This piece closes the top or bottom of a recessed steel bathroom cabinet and carries that end's share of the front flange.

Datum: centre of the flange's front face, x right, y up.
- The box sides and back are 0.6 mm steel and end at y = 295.9. The sides' outer faces are at x = ±173.1, and the back's outer face is 84 mm behind the datum.
- Your inner face lies at y = 296.5.
- The side flanges meet yours on 45 degree seams from (±172.5, 296.5) to (±198.5, 322.5).
- The flange's outer edge seats on the wall, 8 mm behind the datum.
- A 5 mm hole is centred on each seam at (±183.5, 307.5).
- Behind each seam a 2 mm S235 corner plate is welded to both flanges. It is an L with legs 50 mm long and 22 mm wide, and its outer corner is at (±196.5, 320.5). The hinge's end rivet goes through the side leg at (191, 284).
- The wall opening ends at x = ±177.5 and y = 300.

It holds the sides square while a hinge pulls one flange corner forward with 93 N. Steam and splashes reach it. We need 40,000 a year, and top and bottom must be the same piece.

The box is thin steel and has to be joined for good, so I use the same 0.6 mm mild steel, spot welded and then powder coated. The blank is die-cut and folded on a brake with one inside radius of 0.6 mm.

Three tabs give the weld laps, one on the back and one on each side. They reach 12 mm from the inner face and lie outside the box, so the inside stays smooth. Their outer faces are at x = ±173.7, and the wall's outer face is at y = 297.1, both inside the opening. The side tabs start 10 mm behind the flange's face, clear of its bends.

The flange is 26 mm wide and its edge turns back 8 mm to seat on the wall. Its ends are mitred and stop 0.15 mm short of the seam, so two folded pieces do not clash. Each seam hole is cut half in this piece and half in its neighbour.

The flange cannot take the hinge's pull alone. The rivet is 18.5 mm out from the side's inner face, so 93 N makes 1,720 N·mm, and a 22 mm width of 0.6 mm sheet would see 1,300 MPa and fold. The 2 mm corner plate, welded to both flanges, carries the same moment at 117 MPa, half the yield of S235.

The model, in FreeCAD:

```python
"""End wall."""

import FreeCAD as App
import Part
from FreeCAD import Vector
import math

SHEET = 0.6  # 24 gauge
SHEET_R = 0.6  # inside bend radius
BEND = SHEET_R + SHEET
OPEN_W, OPEN_H = 345, 593
FLANGE = 26
RETURN = 8  # turned edge of the flange, which seats on the wall
RECESS = 76  # behind the face of the wall
DEPTH = RETURN + RECESS
SEAM = 0.15  # each flange stops this short of the mitre
TAB, TAB_START = 12, 10  # weld laps of the end walls
BUMPER_INSET = 15
BUMPER_HOLE = 5
BUMPER_X, BUMPER_Y = OPEN_W / 2 + FLANGE - BUMPER_INSET, OPEN_H / 2 + FLANGE - BUMPER_INSET


def mitre_line(inner, corner, wall):
    """End of a flange seen from the room: from the end of its wall out along the mitre."""
    tip = corner + FLANGE - BEND - SEAM
    return [(inner + BEND, wall), (inner + BEND, corner + BEND - SEAM), (inner + FLANGE - BEND, tip), (inner + FLANGE, tip)]


def folded_face(corners):
    """Face from square corners, each a point and its bend radius (0 for a sharp corner)."""
    points = [p for p, r in corners]
    bends = []
    for i, (p, r) in enumerate(corners):
        back = (points[i - 1] - p).normalize()
        ahead = (points[(i + 1) % len(points)] - p).normalize()
        centre = p + (back + ahead) * r
        middle = centre + (p - centre) * (1 / math.sqrt(2))
        bends.append((p + back * r, middle, p + ahead * r, r))
    edges = []
    for i, (start, middle, end, r) in enumerate(bends):
        edges.append(Part.LineSegment(bends[i - 1][2], start).toShape())
        if r:
            edges.append(Part.Arc(start, middle, end).toShape())
    return Part.Face(Part.Wire(edges))


inner, wall = OPEN_H / 2, OPEN_H / 2 + SHEET  # the two faces of the wall
edge = OPEN_H / 2 + FLANGE
side = OPEN_W / 2 + BEND
lap = OPEN_H / 2 - TAB
mitre = [(x, y) for y, x in [(lap, OPEN_W / 2), *mitre_line(OPEN_H / 2, OPEN_W / 2, OPEN_W / 2)]]

# folded section: back lap, wall, flange and turned edge
section = [
    (lap, -DEPTH - SHEET, 0),
    (wall, -DEPTH - SHEET, BEND),
    (wall, -SHEET, SHEET_R),
    (edge - SHEET, -SHEET, SHEET_R),
    (edge - SHEET, -RETURN, 0),
    (edge, -RETURN, 0),
    (edge, 0, BEND),
    (inner, 0, BEND),
    (inner, -DEPTH, SHEET_R),
    (lap, -DEPTH, 0),
]
end = folded_face([(Vector(-OPEN_W, y, z), r) for y, z, r in section]).extrude(Vector(2 * OPEN_W, 0, 0))

# mitred outline
points = [Vector(x, y, 0) for x, y in mitre + [(-x, y) for x, y in mitre[::-1]]]
outline = Part.Face(Part.makePolygon(points + points[:1])).extrude(Vector(0, 0, -DEPTH - SHEET))

# bumper holes, which break out through the mitres
bumpers = [
    Part.makeCylinder(BUMPER_HOLE / 2, RETURN, Vector(x, BUMPER_Y, -RETURN))
    for x in (-BUMPER_X, BUMPER_X)
]

# side tabs
section = [
    (-side, lap, 0),
    (-side, wall, BEND),
    (side, wall, BEND),
    (side, lap, 0),
    (side - SHEET, lap, 0),
    (side - SHEET, inner, SHEET_R),
    (-side + SHEET, inner, SHEET_R),
    (-side + SHEET, lap, 0),
]
tabs = folded_face([(Vector(x, y, -TAB_START), r) for x, y, r in section]).extrude(
    Vector(0, 0, TAB_START + 2 * BEND - DEPTH)
)

result = end.common(outline).cut(bumpers).fuse(tabs).removeSplitter()
Part.show(result)
```
